Design the iron core that carries the winding of a three-phase, four-pole motor of 0.75 kW at 50 Hz. Its datum is its own axis, with one end face at z = 0.

Inside it turns a rotor 61.5 mm across and 112 mm long, with a 0.25 mm air gap. Outside, it is shrunk into an aluminium frame with a 106 mm bore. The frame loosens as it warms, so a 4 mm pin goes in radially through it at z = 56 and ends 49 mm from the axis. The core must hold against 14 Nm.

The winding takes two slots per pole and phase. Each slot holds 84 enamelled copper wires of 0.67 mm and a film liner 0.25 mm thick. A machine draws the coils in from the bore, and film wedges close the slots behind them. Everything is varnished afterwards. The yearly number is 3,000.

Alternating flux would drive eddy currents through solid iron, so the core is a stack of 224 stamped sheets, 0.5 mm thick, in M400-50A. They interlock in the tool, which stamps the bore and the outside to size. The stack isn't ground, as that would smear the sheets' edges together and let the eddy currents back in.

Four poles, three phases and two slots for each make 24 slots. Each has about 68 mm². The copper takes 84 × 0.353 = 29.6 mm², or 43%, which leaves room for enamel, liner and wedge. The slots widen outward so that the teeth between them keep an even 4 mm, and no part of a tooth is a bottleneck for the flux. The mouths are 2.2 mm wide, enough for the wires to be drawn in. Behind the slots, 8.4 mm of iron closes the magnetic path.

The bore is 62 mm for the air gap. The outside is 106.1 mm, a 0.1 mm grip in the frame. The pin's hole is 5 mm deep and stops 3.4 mm short of the slot behind it.

The model, in build123d:

```python
"""Stator core."""

from math import cos, pi, sin, tan
from build123d import *

SHRUNK = 0.1
FRAME_D = 114
FRAME_BORE = 106
CORE_LENGTH = 112
STATOR_BORE = 62
SLOTS = 24
SLOT_FOOT = 32.4
SLOT_TOP = 41.2
SLOT_ROUND = 3.4
SLOT_MOUTH = 2.2
STATOR_PIN = (4, 8)
PIN_ANGLE = 225


def turned(profile, radius=0):
    """The solid of a closed profile of (radius, z) about Z."""
    with BuildPart(mode=Mode.PRIVATE) as part:
        with BuildSketch(Plane.XZ) as sketch:
            Polygon(*profile, align=None)
            if radius:
                fillet(sketch.vertices().filter_by(lambda v: v.X > 0), radius)
        revolve(axis=Axis.Z)
    return part.part


def ring(inside, outside, length):
    return turned([(inside / 2, 0), (outside / 2, 0), (outside / 2, length), (inside / 2, length)])


def pin_place(z):
    """The inner end of the pin that keeps the stator from turning when the frame is hot."""
    return Rot(0, 0, PIN_ANGLE) * Pos(FRAME_D / 2 - STATOR_PIN[1], 0, z + CORE_LENGTH / 2) * Rot(0, 90, 0)


def slot_section(inset, start=SLOT_FOOT):
    """A stator slot along +X, or what lies so far within it: round at the top, between teeth of even width."""
    lean, radius = pi / SLOTS, SLOT_ROUND - inset
    x, y = SLOT_TOP - radius * sin(lean), radius * cos(lean)
    foot = y - (x - start) * tan(lean)
    with BuildSketch(mode=Mode.PRIVATE) as slot:
        with BuildLine():
            Polyline((x, y), (start, foot), (start, -foot), (x, -y))
            ThreePointArc((x, -y), (SLOT_TOP + radius, 0), (x, y))
        make_face()
    return slot.sketch


with BuildPart() as core:
    with BuildSketch():
        Circle((FRAME_BORE + SHRUNK) / 2)
        Circle(STATOR_BORE / 2, mode=Mode.SUBTRACT)
        with PolarLocations(0, SLOTS):
            add(slot_section(0), mode=Mode.SUBTRACT)
        with PolarLocations(STATOR_BORE / 2, SLOTS):
            Rectangle(4, SLOT_MOUTH, mode=Mode.SUBTRACT)
    extrude(amount=CORE_LENGTH)
    add(pin_place(0) * Pos(0, 0, -1) * ring(0, *STATOR_PIN), mode=Mode.SUBTRACT)

result = core.part
```
